Design the piece that joins a screwed gas coupling to the side of a welded helium vessel. Distances are from the coupling's rear face, positive outward.

- Vessel wall: 3 mm pressure steel, 152 mm outside diameter, with a 23.2 mm hole. Its outside lies at −8 mm. The joint must be gas-tight, and both sides of the wall can be reached.
- Coupling: a 22.7 mm smooth bore to 3.15 mm, then a 7/8-20 UNEF internal thread to 10 mm. It is tightened to 60 N m against this piece.
- Seal between them: O-ring, 19.5 x 2 mm.
- At 10 mm sits a valve guide with a 7 mm hub and three 3 mm legs. A 3.85 mm valve stem can come back through it to 5 mm.
- Gas passage: at least 79 mm², the area of a 10 mm bore. Pressure: 28 bar.
- 6,000 a year.

This piece is welded to the vessel, so it is turned from S235 bar; free-cutting steel would be easier on the tools but risks cracks in the weld.

A 23 mm tail passes through the wall and stands 3 to 4 mm proud inside, which leaves an edge for the inner weld. The 26 mm neck rests on the wall outside and takes the other fillet. It is 8 mm long, so the thread starts 11 mm from the wall, away from the bead.

In front of the neck a 19.5 mm groove carries the O-ring. The coupling's bore leaves it (22.7 − 19.5) / 2 = 1.6 mm, a squeeze of 20%. The thread ends at 9.5 mm, 0.5 mm short of the valve guide, so the coupling seats on the neck before the spigot can reach the guide.

The 12 mm passage gives 113 mm². Over its last 6 mm it widens to 18 mm, to collect the gas that comes round the guide's hub. The valve stem has room in it.

CAD program (build123d, mm):

```python
"""Port adapter."""

from build123d import *

CAP_D = 152
PORT_R = CAP_D / 2 + 8  # vessel axis to the coupling's rear face, which is z = 0
THREAD_CHAMFER = 0.8
REAR_THREAD = 22.225
ORING_BORE = 19.5
GLAND_L = 3.15
NECK_D, NECK_L = 26, PORT_R - CAP_D / 2
TAIL_D = 23
TAIL_L = 7
SPIGOT_L, PASSAGE_D, FUNNEL_D, FUNNEL_L = 9.5, 12, 18, 6


def half_section(*points):
    """The face to revolve about Z, from (diameter, z) corners."""
    with BuildSketch(Plane.XZ) as section:
        with BuildLine():
            Polyline(*[(d / 2, z) for d, z in points], close=True)
        make_face()
    return section.sketch


back = -NECK_L - TAIL_L
with BuildPart() as adapter:
    revolve(half_section((0, back), (TAIL_D, back), (TAIL_D, -NECK_L), (NECK_D, -NECK_L), (NECK_D, 0), (ORING_BORE, 0),
                         (ORING_BORE, GLAND_L), (REAR_THREAD, GLAND_L), (REAR_THREAD, SPIGOT_L), (0, SPIGOT_L)), Axis.Z)
    chamfer(adapter.edges().sort_by(Axis.Z)[-1], THREAD_CHAMFER)
    passage = half_section((0, back), (PASSAGE_D, back), (PASSAGE_D, SPIGOT_L - FUNNEL_L), (FUNNEL_D, SPIGOT_L), (0, SPIGOT_L))
    revolve(passage, Axis.Z, mode=Mode.SUBTRACT)

result = adapter.part
```
